- Holds one leg's foot bracket on the base of a motion platform, and can be taken off.
- Datum: the foot's pivot centre, 42 mm above the deck; x points outward.
- The bracket is a steel block, 54.2 long in x and 24 wide, from x = -30.1 to 24.1. It reaches down to the deck and is welded to this part.
- Under the 5 mm deck, bars with M8 threads lie at x = -27 and 97, with threads at y = ±25.
- The next foot's centre is 116 mm away in y.
- The leg's cage swings low over the part: nothing may stand more than 9 mm above the deck.
- Peak leg force 3.8 kN at the pivot, in any direction the leg takes; about 15 kN in a rare hard stop.
- The pivot's position must return after removal.
- 360 a year.

With only 9 mm of height, this is a flat plate: 8 mm S700MC, laser cut, 160 x 85 mm. At 85 wide it leaves 31 mm to the plate of the next foot.

A pocket of 54.6 x 24.4 lets the bracket drop in with 0.4 mm of play. It sets the bracket's place and angle before welding, so the weld jig stays simple.

The four M8 holes are countersunk, because the cage passes just above. The two screw rows are 124 mm apart. If a hard stop pulls straight up with 15 kN, the row nearer the pivot takes 15 x 97 / 124 = 12 kN, or 6 kN a screw.

That stop also sets the steel. The far row holds the other 3.3 kN, 73 mm from the bracket's end, which bends the plate there with 238 N m; on a section of 85 x 8² / 6 = 907 mm³ that is 263 MPa, and S235 yields at 235. A leg that leans inward bends the plate more, because the pivot stands 42 mm above the deck: the pull's lever about the near row grows from 27 mm to as much as √(27² + 42²) = 50 mm. The far row then holds 15 x 50 / 124 = 6.05 kN, which bends the plate with 442 N m, or 487 MPa. That is too much for S355 as well, which yields at 355. S700MC yields at 700 MPa; the rest is room for the softer zone beside the bracket's weld, which is laid with little heat.

Screws in clearance holes don't repeat a position. Two 6 mm dowel holes at x = 45 and 105 do, and they are reamed together with the deck once the plate is screwed down.

The model, in OpenSCAD:

```openscad
// Seat plate. Its underside, on the deck, is z = 0, 42 mm below the pivot's centre; x and y start at that centre.

$fn = 96;
eps = 0.01;

M8_CLEAR = 9;
M8_HEAD = 17.9;
DOWEL_D = 6;  // ISO 2338; they fix the joint centres that the controller reckons with

// in S700MC: a hard stop bends it with up to 487 MPa
SEAT_IN = -45;
SEAT_OUT = 115;
SEAT_W = 85;
SEAT_T = 8;
SEAT_R = 2;

SEAT_ROWS = [-27, 97];
SEAT_SCREW_Y = 25;
SEAT_PLAY = 0.4;
SEAT_DOWELS = [45, 105];
EAR_R = 12;
CROSS_X = 22;
BUSH_WALL = 1;
END_PLAY = 0.1;
CLEVIS_GAP = CROSS_X + 2 * (BUSH_WALL + END_PLAY);
CLEVIS_IN = -CLEVIS_GAP / 2 - 18;
CLEVIS_OUT = CLEVIS_GAP / 2 + 12;
CLEVIS_CORNER = 3;

SEAT_SCREWS = [for (x = SEAT_ROWS, s = [-1, 1]) [x, s * SEAT_SCREW_Y]];
CLEVIS_L = CLEVIS_OUT - CLEVIS_IN;
CLEVIS_MIDDLE = (CLEVIS_OUT + CLEVIS_IN) / 2;
POCKET_L = CLEVIS_L + SEAT_PLAY;
POCKET_W = 2 * EAR_R + SEAT_PLAY;


module rounded_rectangle(l, w, r) {
    offset(r = r)
        square([l - 2 * r, w - 2 * r], center = true);
}

// A round body about z, from its half section: [diameter, z] corners.
module turned(profile) {
    rotate_extrude()
        polygon([for (p = profile) [p[0] / 2, p[1]]]);
}

// A clearance hole for an ISO 10642 screw, down from z = 0.
module countersunk(clear, head, through) {
    turned([
        [0, eps], [head, eps], [head, 0],
        [clear, (clear - head) / 2],
        [clear, -through - eps], [0, -through - eps]
    ]);
}

module plate() {
    difference() {
        linear_extrude(height = SEAT_T)
            difference() {
                translate([(SEAT_IN + SEAT_OUT) / 2, 0])
                    rounded_rectangle(SEAT_OUT - SEAT_IN, SEAT_W, SEAT_R);
                translate([CLEVIS_MIDDLE, 0])  // locates and clocks the clevis
                    rounded_rectangle(POCKET_L, POCKET_W, CLEVIS_CORNER);
            }

        for (x = SEAT_DOWELS)
            translate([x, 0, -eps])
                cylinder(d = DOWEL_D, h = SEAT_T + 2 * eps);

        for (p = SEAT_SCREWS)
            translate([p[0], p[1], SEAT_T])
                countersunk(M8_CLEAR, M8_HEAD, SEAT_T);
    }
}

plate();
```
